This right half of a toy unicycle's fork closes the gear case and carries the right leg. From the axle, x is rearward, y up, z outward from the wheel's middle. The left half's case, x ±19.5 and y 19 to 39 with 1.2 mm walls, ends at z 2.6; two 3.6 mm quarter-turn pins at x ±19.5, y 22.5 seat at z 7.1. The 35 mm wheel's hub ends at z 5.1, and a 3.6 mm crank journal runs out to a disc at z 12.1. Fixed 2 mm rods at (0, 29.5), (−4.9, 20.8) and (4.8, 18.4) end by z 6.5; their gears need end stops just beyond z −2.2, −5.7 and −3.9. A 6.3 mm upright pinion turns at x 0, z 0, above y 33.6. A seat under the drum takes the closed fork's top 2 mm, out to z 3.9, and is open between x ±5. The thigh's 6.05 mm bore turns at (6.5, 23), z 19.7 to 24, under a cap with a 3 mm peg. A leg may be pulled sideways with 50 N. Yearly: 100,000.

Cover, cheek and hip are one ABS moulding, so the bearings keep their places to each other. The cover is 1.3 mm thick. Below it the wall steps out to a 1.8 mm cheek at z 5.3, which leaves 0.2 mm beside the wheel's hub.

A spine 8.2 mm wide stiffens cover and cheek, and the groove inside it gives the pinion room. Bosses hold the rods' free ends. The crown runs against its boss; the other two gears are stopped by half sleeves, because full ones would reach toward crown and wheel. Each stop leaves 0.15 mm.

The hip is a 9 mm boss, cored to 5.6 mm, with a 5.8 mm journal. A 50 N pull at the thigh's middle gives 50 × 18 / 61 = 15 MPa in the boss at the cover, which ABS stands; the thin wall round it has to be tested. The cap's peg grips on ribs in the journal's end. When the leg is pulled straight outward, the thigh bears on this cap, which a child could swallow if it came off; its grip has to be tested with 50 N too.

Two 2.3 mm pegs fit the case's top corners and keep the cover from moving forward, back or up before the pins are turned; the rods' ends keep it from dropping.

The model, in build123d:

```python
"""Right fork. The gear case's cover with the right cheek."""

from math import acos, atan2, cos, degrees, hypot, radians, sin, tan
from build123d import *

DRAFT, PIVOT_DRAFT = 0.7, 0.55
WALL = 1.3
RIB = 1.2
PLAY = 0.25  # on the diameter of a plastic pivot
PRESS = 0.04  # a lock pin's light fit in the far hole, which is in the left half
CRUSH = 0.2  # the ribs that grip a pressed peg or shaft are tight by twice the moulding tolerance
PEG_SEAT, SHAFT_SEAT = (0.5, 4, 0.8), (0.1, 6, 0.5)  # the bore's clearance between the ribs, their number and their diameter
LEAD = 0.3  # lead-in chamfers
BOSS_D = 4.4
WHEEL_R, WHEEL_HALF = 17.5, 3.6
RIM_GEAR_W = 1.7
AXLE_D = 3.6
CRANK_IN = 12.1
HIP, HIP_BOSS_D, HIP_ROOM_D = (6.5, 23), 9, 5.6
HIP_D = 5.8
HIP_PEG_D = 3
END_PLAY = 0.2
THIGH_IN = 19.7
THIGH_OUT = 24
MODULE = 0.5
PINION_TEETH = 10
GEAR_TEETH = 30
RIM_TEETH = 66
GEAR_GAP = 0.4
CROWN_HEIGHT, LAST_GEAR_ANGLE = 29.5, 75.5
CROWN_TIP = 2.2
ROD_D, ROD_LENGTH, ROD_START, ROD_ROOM = 2, 18, -12, 0.7  # ISO 2338 pins, which may be 0.5 longer
GEAR_PLAY, GEAR_FLOAT = 0.1, 0.15  # on the diameter and along the rod; the contact ratio stays over 1.15
SAFETY_PINION_W = 1.8
FORK_TOP = 39
CASE_BOTTOM = 19
FORK_SEAM = 2.6
BARREL_X = 19.5
BARREL_Y = 22.5
BARREL_D = 9
LEFT_CHEEK_IN = -6.3
CHEEK_IN = 5.3
CHEEK_OUT = 7.1
CHEEK_STEP = (23.5, 26.5)
SPINE_W, SPINE_OUT = 8.2, 8.8
AXLE_BOSS_D = 6.2
ROD_BOSS_IN = (-9.8, 4.2)
ROD_BOSS_OUT = 7.8
LOCK_D = 3.6
LOCK_BAR = 6
LOCK_BAR_T = 1.8
X_PLANE = Plane.YZ  # sketched in y and z, extruded along x


def polar(radius, angle, centre=(0, 0)):
    return centre[0] + radius * cos(radians(angle)), centre[1] + radius * sin(radians(angle))


def heading(start, end):
    return degrees(atan2(end[1] - start[1], end[0] - start[0]))


def meet(a, from_a, b, from_b):
    """The point at those distances from a and b that lies left of the way from a to b."""
    span = hypot(b[0] - a[0], b[1] - a[1])
    return polar(from_a, heading(a, b) + degrees(acos((from_a**2 + span**2 - from_b**2) / (2 * from_a * span))), a)


def lean(height, draft=DRAFT):
    """What the draft takes off a face of that height."""
    return abs(height) * tan(radians(draft))


GEAR_CENTRES = MODULE * (PINION_TEETH + GEAR_TEETH) / 2
CROWN_AT = (0, CROWN_HEIGHT)
LAST_AT = polar(MODULE * (PINION_TEETH + RIM_TEETH) / 2, LAST_GEAR_ANGLE)
MIDDLE_AT = meet(LAST_AT, GEAR_CENTRES, CROWN_AT, GEAR_CENTRES)
RODS = [CROWN_AT, MIDDLE_AT, LAST_AT]
LAST_Z = -WHEEL_HALF - RIM_GEAR_W - GEAR_GAP  # where the last gear's wheel meets its pinion, and where the middle gear's pinion ends
BARRELS = [(-BARREL_X, BARREL_Y), (BARREL_X, BARREL_Y)]


def pad(plan, z0, z1, mode=Mode.ADD, draft=DRAFT, plane=Plane.XY):
    """Extrudes a sketch from z0 to z1; its sides lean in by the draft on the way."""
    way = plane.z_dir * (1 if z1 > z0 else -1)
    for face in (plane.offset(z0).location * plan).faces():
        solid = Solid.extrude(face, way * abs(z1 - z0))
        sides = [f for f in solid.faces() if abs(f.normal_at().dot(way)) < 0.5]
        add(solid.draft(sides, Plane(face.center(), z_dir=way), draft) if draft else solid, mode=mode)


def post(at, d, z0, z1, mode=Mode.ADD, draft=DRAFT, plane=Plane.XY):
    """A round boss or cored hole, d across at z0."""
    with BuildSketch() as plan, Locations(at):
        Circle(d / 2)
    pad(plan.sketch, z0, z1, mode, draft, plane)


def block(xs, ys, z0, z1, mode=Mode.ADD, draft=DRAFT, plane=Plane.XY):
    """A rib, wall or pocket between two x and two y at z0."""
    with BuildSketch() as plan, Locations((sum(xs) / 2, sum(ys) / 2)):
        Rectangle(abs(xs[1] - xs[0]), abs(ys[1] - ys[0]))
    pad(plan.sketch, z0, z1, mode, draft, plane)


def outline(corners):
    """A sketch through corners (x, y), rounded where they are (x, y, radius)."""
    with BuildSketch() as plan:
        with BuildLine():
            Polyline([c[:2] for c in corners], close=True)
        make_face()
        for x, y, radius in (c for c in corners if len(c) > 2 and c[2]):
            fillet(plan.vertices().sort_by_distance((x, y, 0))[0], radius)
    return plan.sketch


def turned(corners, mode=Mode.ADD, at=(0, 0), plane=Plane.XY):
    """Revolves a section of (radius, z) corners about the plane's normal."""
    with BuildPart() as body:
        revolve(Plane.XZ.location * outline(corners), Axis.Z)
    add(plane.location * Pos(*at) * body.part, mode=mode)


def peg(at, d, z0, z1, draft=0):
    """A peg or journal, d across at half its length, its end at z1 chamfered. Pegs that are pressed in have no draft."""
    taper, back = lean(z1 - z0, draft) / 2, z1 - LEAD if z1 > z0 else z1 + LEAD
    turned([(0, z0), (d / 2 + taper, z0), (d / 2 - taper, back), (d / 2 - taper - LEAD, z1), (0, z1)], at=at)


def bore(at, d, z0, z1, plane=Plane.XY, lead=LEAD, draft=0):
    """A cored hole, d across at half its length, its mouth at z0 chamfered."""
    taper, inside = lean(z1 - z0, draft) / 2, z0 + lead if z1 > z0 else z0 - lead
    turned([(0, z0), (d / 2 + taper + lead, z0), (d / 2 + taper, inside), (d / 2 - taper, z1), (0, z1)], Mode.SUBTRACT, at, plane)


def crush_ribs(d, angles, rib_d=SHAFT_SEAT[2]):
    """The plan of the ribs that a peg or shaft of d crushes."""
    with BuildSketch() as plan, Locations([polar((d - CRUSH + rib_d) / 2, angle) for angle in angles]):
        Circle(rib_d / 2)
    return plan.sketch


def seat_room(d, z0, z1, seat, draft=0):
    """A bore that is clear of a peg or shaft of d. Only its ribs grip: they have no draft, and room to spread."""
    play, count, rib_d = seat
    with BuildPart() as room:
        post((0, 0), d + play + 2 * lean(z1 - z0, draft), z0, z1, draft=draft)
        pad(crush_ribs(d, [90 + k * 360 / count for k in range(count)], rib_d), z0, z1, Mode.SUBTRACT, 0)
    return room.part


def ribbed_bore(at, d, z0, z1, seat=PEG_SEAT, draft=0, plane=Plane.XY):
    """The seat of a peg or shaft that is pressed in at z0; its mouth and ribs are chamfered."""
    lead = CRUSH + seat[0] / 2 + lean(z1 - z0, draft) + 0.1
    inside = z0 + lead if z1 > z0 else z0 - lead
    add(plane.location * Pos(*at) * seat_room(d, z0, z1, seat, draft), mode=Mode.SUBTRACT)
    turned([(0, z0), (d / 2 - CRUSH + lead, z0), (d / 2 - CRUSH, inside), (0, inside)], Mode.SUBTRACT, at, plane)


def pivot_hole(at, journal_d, z0, z1):
    bore(at, journal_d + PLAY, z0, z1, draft=PIVOT_DRAFT)


def keyhole(at, angle, grips=False):
    """The hole of a lock pin, with the slot that its bar passes. The far hole and its two ribs grip the shank, so that the pin stays turned."""
    ribs = crush_ribs(LOCK_D, (angle - 90, angle + 90))
    with BuildSketch() as plan, Locations(at):
        Circle((LOCK_D - PRESS if grips else LOCK_D + END_PLAY) / 2)
        Rectangle(LOCK_BAR + PLAY, LOCK_BAR_T + PLAY, rotation=angle)
        if grips:
            add(ribs, mode=Mode.SUBTRACT)
    return plan.sketch


def sector(inner, outer, start, end):
    with BuildSketch() as plan:
        with BuildLine():
            for radius in (inner, outer):
                CenterArc((0, 0), radius, start, end - start)
            for angle in (start, end):
                Line(polar(inner, angle), polar(outer, angle))
        make_face()
    return plan.sketch


def cheek_plan(top):
    """From under the front barrel down to the axle; its rear edge is upright."""
    toe = polar(AXLE_BOSS_D / 2, 225)
    with BuildSketch() as plan:
        add(outline([polar(BARREL_D / 2 - LEAD, 245, BARRELS[0]), toe, (0, 0), (AXLE_BOSS_D / 2, 0), (AXLE_BOSS_D / 2, top), (-BARREL_X, top)]))
        Circle(AXLE_BOSS_D / 2)
    return plan.sketch


def hip_boss(root, way):
    """The thigh turns on its journal, and the cap is pressed into its end."""
    shoulder, end = way * (THIGH_IN - END_PLAY), way * (THIGH_OUT + END_PLAY)
    post(HIP, HIP_BOSS_D, root, shoulder)
    peg(HIP, HIP_D, shoulder, end, PIVOT_DRAFT)
    post(HIP, HIP_ROOM_D, root, shoulder - way * WALL, Mode.SUBTRACT)
    ribbed_bore(HIP, HIP_PEG_D, end, shoulder - way * WALL, draft=PIVOT_DRAFT)


def spine_groove():
    """The hollow of the right half's spine; the motor's pinion turns in its top."""
    with BuildPart() as groove:
        block((-SPINE_W / 2 + WALL, SPINE_W / 2 - WALL), (AXLE_BOSS_D / 2 + 1, FORK_TOP + 1), FORK_SEAM, SPINE_OUT - WALL)
    return groove.part


def behind_cheek(shift=0):
    """The room between the right cheek and the wheel, which slopes in to the cover; with a shift, all that lies inside their outer face."""
    low, high = (y + shift / 3 for y in CHEEK_STEP)
    cheek, cover = CHEEK_IN + shift, FORK_SEAM + min(shift, WALL)
    with BuildPart() as room:
        pad(outline([(-WHEEL_R, 0), (FORK_TOP + 1, 0), (FORK_TOP + 1, cover), (high, cover, 2), (low, cheek, 2), (-WHEEL_R, cheek)]), -3 * BARREL_X, 3 * BARREL_X, draft=0, plane=X_PLANE)
    return room.part


rod_end = ROD_START + ROD_LENGTH + ROD_ROOM
mouths = (GEAR_FLOAT - CROWN_TIP, 2 * LEAD - CROWN_TIP, ROD_BOSS_IN[1])
with BuildPart() as fork:
    with BuildSketch() as plan:
        add(cheek_plan(BARREL_Y))
        add(outline([(-BARREL_X, CASE_BOTTOM), (LAST_AT[0] - 3, CASE_BOTTOM), (LAST_AT[0], CASE_BOTTOM - 2.5), (BARREL_X, CASE_BOTTOM), (BARREL_X, FORK_TOP), (-BARREL_X, FORK_TOP)]))
    pad(plan.sketch, FORK_SEAM, CHEEK_OUT, draft=0)
    add(behind_cheek(CHEEK_OUT - CHEEK_IN), mode=Mode.INTERSECT)
    with BuildPart() as spine:
        block((-SPINE_W / 2, SPINE_W / 2), (0, FORK_TOP), FORK_SEAM, SPINE_OUT)
        fillet(spine.edges().group_by(Axis.Z)[-1].filter_by(Axis.Y), WALL)
    add(behind_cheek(), mode=Mode.SUBTRACT)
    post((0, 0), AXLE_BOSS_D, CHEEK_IN, CRANK_IN - END_PLAY)
    add(spine_groove(), mode=Mode.SUBTRACT)
    for at, mouth in zip(RODS, mouths):
        for end in (ROD_BOSS_OUT, mouth):
            post(at, BOSS_D, CHEEK_OUT, end)
    hip_boss(FORK_SEAM, 1)
    post(LAST_AT, ROD_D + 1, ROD_BOSS_IN[1], FORK_SEAM, Mode.SUBTRACT, draft=0)
    # the crown runs against its boss; half sleeves reach past crown and wheel to the other two gears
    for at, past, root, gear in ((MIDDLE_AT, CROWN_AT, mouths[1], LAST_Z), (LAST_AT, (0, 0), mouths[2], LAST_Z + SAFETY_PINION_W)):
        away = heading(past, at)
        pad(Pos(*at) * sector((ROD_D + GEAR_PLAY) / 2, BOSS_D / 2 - 0.15, away - 90, away + 90), root, gear + GEAR_FLOAT)
    for at, mouth in zip(RODS, mouths):  # the bores close on the rods' ends
        bore(at, ROD_D + GEAR_PLAY / 2 + lean(rod_end - mouth, PIVOT_DRAFT), mouth, rod_end, lead=0.2, draft=PIVOT_DRAFT)
    for at in BARRELS:
        post(at, BARREL_D - 2 * lean(FORK_SEAM - LEFT_CHEEK_IN), FORK_SEAM, CHEEK_OUT)
        pad(keyhole(at, 0), FORK_SEAM, CHEEK_OUT, Mode.SUBTRACT)
    for x in (-1, 1):  # with the rods, two pegs in the case's top corners locate the cover
        peg((x * (BARREL_X - 2 * RIB), FORK_TOP - 2 * RIB), 2 * RIB - 0.1, FORK_SEAM, FORK_SEAM - 2)
    pivot_hole((0, 0), AXLE_D, CRANK_IN - END_PLAY, CHEEK_IN)

result = fork.part
```
